- Holds the lower bearings of twelve spindles that turn tube caps.
- Datum: middle of the spindle row, at the lower faces of the bearings.
- Bearings: 4 x 8 x 3 mm, twelve at 9 mm pitch along y. If one bit strikes a hard spot, 68 N push its bearing upward.
- End plates of the head: faces at y = -69.5 and 69.5; they carry this piece.
- Two push rods of 5 mm, at y = -62 and 62, run in ball bushes of 10 x 15 whose tops lie at z = 5.
- A moving yoke stops on this piece at z = 6, with 200 N at most.
- A sheet bracket, 20 wide, hangs from its left side at x = -14, and carries a light sensor bar.
- Clean and dry; moved often by van.
- Yearly need: 150.

The pitch rules this plate. Seats for 8 mm rings at 9 mm leave webs of about 1 mm, too thin for a press fit. The seats are bored 8.02 and the rings set in retaining compound.

They open downward and end in a shoulder with a 7 mm hole, so the 68 N push the ring against metal and not against the glue. The bushes sit the same way, 5 deep under a 1 mm ledge.

It is milled from 6061-T6, 28 x 139 x 6 mm. If the yoke's 200 N all met it at mid-span, 200 x 139 / 4 = 7 N m would act on about 120 mm³ beside a bearing: 58 MPa, well under yield.

One M3 screw and one 3 mm dowel enter each end, 16 apart. Two M3 threads in the left edge take the bracket.

CAD program (CadQuery, mm):

```python
"""Lower plate. The origin lies 1 above the brief's datum: the lower faces of the bearings are at z = -1 here."""

import cadquery as cq

PITCH = {2: 0.4, 2.5: 0.45, 3: 0.5, 4: 0.7, 5: 0.8, 6: 1, 8: 1.25}
TAP_DRILL = {2: 1.6, 2.5: 2.05, 3: 2.5, 4: 3.3, 5: 4.2, 6: 5, 8: 6.8}
TIGHT = 0.01  # interference of the seat of a bearing or dowel
BOND = 0.02  # play of a seat for retaining compound
DOWEL_LEAD_IN = 0.3  # chamfer at the mouth of a dowel's hole


def about(middle, span):
    return middle - span / 2, middle + span / 2


SHEET_T = 2
SPINDLES = 12
ROW_PITCH = 9
ROW = [ROW_PITCH * (k - (SPINDLES - 1) / 2) for k in range(SPINDLES)]
LOWER_Z, PLATE_L, PLATE_X = (-1, 5), 139, 14
PLATE_T = LOWER_Z[1] - LOWER_Z[0]
END_T = 6.5
JOINT_Z = LOWER_Z[0] + 3
SCREW_D, END_SCREW_L, HANGER_SCREW_L = 3, 12, 8
END_SCREW_X = -8
DOWEL_D, DOWEL_X, DOWEL_DEEP = 3, 8, 4
BEARING_D, BEARING_W = 8, 3  # MR84
STRIP_ROD_D = 5
STRIP_ROD_YS = about(0, 124)
ROD_BUSH_D = 10
ROD_BUSH_LEDGE = 1


def tap(mouths, d, depth):
    """Blind tapped holes, drilled two pitches past the thread."""
    return mouths.cboreHole(TAP_DRILL[d], d, depth, depth + 2 * PITCH[d])


plate = cq.Workplane("XY").box(2 * PLATE_X, PLATE_L, PLATE_T).translate((0, 0, sum(LOWER_Z) / 2))

# webs of 1 bear no press: the rings are set in retaining compound
plate = (
    plate.faces("<Z").workplane(origin=(0, 0, 0))
    .pushPoints([(0, y) for y in ROW])
    .cboreHole(BEARING_D - 1, BEARING_D + BOND, BEARING_W)
    .faces("<Z").edges("%CIRCLE").chamfer(0.2)
)

# bush seats
plate = (
    plate.faces("<Z").workplane(origin=(0, 0, 0))
    .pushPoints([(0, y) for y in STRIP_ROD_YS])
    .cboreHole(STRIP_ROD_D + 2, ROD_BUSH_D + BOND, PLATE_T - ROD_BUSH_LEDGE)
    .faces("<Z").edges("%CIRCLE").edges(cq.selectors.RadiusNthSelector(-1)).chamfer(0.3)
)

# plate end holes: a tapped hole and a reamed dowel hole at each end
for end in (">Y", "<Y"):
    plate = tap(
        plate.faces(end).workplane(origin=(END_SCREW_X, 0, JOINT_Z)),
        SCREW_D,
        END_SCREW_L - END_T + 2 * PITCH[SCREW_D],
    )
    plate = (
        plate.faces(end).workplane(origin=(DOWEL_X, 0, JOINT_Z))
        .hole(DOWEL_D - TIGHT, DOWEL_DEEP + 1)
        .faces(end).edges("%CIRCLE").edges(">X").chamfer(DOWEL_LEAD_IN)
    )

# hanger screws
plate = tap(
    plate.faces("<X").workplane(origin=(0, 0, JOINT_Z)).pushPoints([(y, 0) for y in about(0, ROW_PITCH)]),
    SCREW_D,
    HANGER_SCREW_L - SHEET_T + 2 * PITCH[SCREW_D],
)

result = plate
```
